A packaging cell has four posts with a robot hung between them, and each side needs a roof beam that lies front to back on two posts and ties them together. Measured from its middle, the posts reach from 1,090 to 1,340 mm at either end and take M12 bolts, which pass down through the beam, at 1,125 and 1,305 mm; a cross tube 100 mm wide and 200 mm high meets the inner flank at each end, centred at 1,290 mm, and a cover panel lies against the outer flank, 50 mm from the bolt line, held by M5 screws at ±400 and ±1,200 mm, 100 mm above the posts. The robot pushes each side of the frame fore and aft with 0.5 kN, 1.9 m above the floor, in a dry hall; we need 400 a year.

The beam has to keep two posts square while the robot shakes them. Half of 0.5 kN × 1.9 m reaches each corner, 475 N m.

I take S235 rectangular tube, 100 × 200 × 5, standing on edge. Its section modulus is about 150,000 mm³, so the stress is only 3 N/mm²; stiffness and the neighbours set the size. The 200 mm height gives the cross tube a full-height weld, and the 100 mm width puts the outer flank 50 mm from the bolts. It is sawn to 2,680 mm, flush with the posts.

At each bolt the lower wall has a 13.5 mm hole and the upper wall 24.5 mm. A 24 mm sleeve drops in from above, stands on the lower wall and is welded at the top, so tightening the bolt can't squash the tube. Four M5 threads at mid-height take the cover.

The model, in OpenSCAD:

```openscad
// Roof beam.

$fn = 96;
eps = 0.01;

CLEAR_12 = 13.5;  // ISO 273 clearance hole
BOTH = [-1, 1];

function pair(half, middle = 0) = [middle - half, middle + half];
function row(count, pitch, middle = 0) =
    [for (k = [0 : count - 1]) middle + (k - (count - 1) / 2) * pitch];

POST_Y = 1215;
POST_D = 250;
RHS_W = 100;
RHS_H = 200;
RHS_WALL = 5;
ROOF_END = POST_Y + POST_D / 2;
ROOF_BOLTS = pair(90, POST_Y);  // along y
SLEEVE_D = 24;
SIDE_SCREWS = row(4, 800);      // along y

module rounded_rectangle(width, height, r) {
    offset(r = r)
        square([width - 2 * r, height - 2 * r], center = true);
}

// EN 10219 rectangular tube.
module hollow_section(width, height, wall) {
    difference() {
        rounded_rectangle(width, height, 2 * wall);
        rounded_rectangle(width - 2 * wall, height - 2 * wall, wall);
    }
}

// Cutter through one tube wall, from z = 0 up to the wall's thickness.
module wall_hole(d) {
    translate([0, 0, -eps])
        cylinder(d = d, h = RHS_WALL + 2 * eps);
}

// Holes in a roof tube for a bolt, and for the sleeve that takes its preload.
module sleeved() {
    translate([0, 0, -RHS_H / 2])
        wall_hole(CLEAR_12);
    translate([0, 0, RHS_H / 2 - RHS_WALL])
        wall_hole(SLEEVE_D + 0.5);
}

module roof_beam() {
    difference() {
        rotate([90, 0, 0])
            linear_extrude(height = 2 * ROOF_END, center = true)
                hollow_section(RHS_W, RHS_H, RHS_WALL);

        for (side = BOTH, y = ROOF_BOLTS)
            translate([0, side * y, 0])
                sleeved();

        for (y = SIDE_SCREWS)
            translate([RHS_W / 2 - RHS_WALL, y, 0])
                rotate([0, 90, 0])
                    wall_hole(5);
    }
}

roof_beam();
```
